A sprayer unit of 3.3 kg hangs under a rail in a wafer track. Two pins on its top edge find the rail's holes before the fixing screws go in.

- Rail: holes for 5 mm pins, 26 mm deep, clearance fit.
- Unit: the edge of a 6 mm aluminium plate, with a reamed hole of 4.00 mm, 14 mm deep, with a 0.4 mm lead-in. The pin stays in it for good.
- The pin must stop at a defined depth in the plate.
- Worst load: the whole unit, 33 N, resting sideways on the tip of one pin during fitting.
- Units are swapped on site, so the pin must not wear or burr. The air may carry alkaline mist.
- 200 a year.

The plate's hole leaves only 1 mm of aluminium on either side, so the pin needs a stepped shape: 5 mm where it meets the rail, 4.03 mm where it is pressed in. The 0.03 mm of interference holds it, and the step stops it on the 0.1 mm rim that it finds outside the hole's lead-in.

It stands 24 mm out, 2 mm short of the rail hole's bottom. The seat is 12 mm long in the 14 mm hole, so it never bottoms before the step lands.

With 33 N at the tip, the bending moment at the step is 33 × 24 = 792 N·mm. On a 4.03 mm section that gives 123 MPa, which is low for 420 stainless at 42 HRC. Hardening is there for the wear of repeated fitting.

The pin is turned from bright 5 mm bar. The seat is left over size and ground after hardening. Both ends have a 0.4 mm lead-in.

The model, in build123d:

```python
"""Side pin."""

from build123d import *

PIN_D = 5
PIN_L = 24
PIN_SEAT_D, PIN_SEAT_L, PIN_PRESS = 4, 12, 0.03
LEAD = 0.4  # lead-in of both ends
UP = (Align.CENTER, Align.CENTER, Align.MIN)
DOWN = (Align.CENTER, Align.CENTER, Align.MAX)

with BuildPart() as pin:
    Cylinder(PIN_D / 2, PIN_L, align=UP)
    Cylinder((PIN_SEAT_D + PIN_PRESS) / 2, PIN_SEAT_L, align=DOWN)
    ends = pin.edges().filter_by(GeomType.CIRCLE).sort_by(Axis.Z)
    chamfer([ends[0], ends[-1]], LEAD)

result = pin.part
```
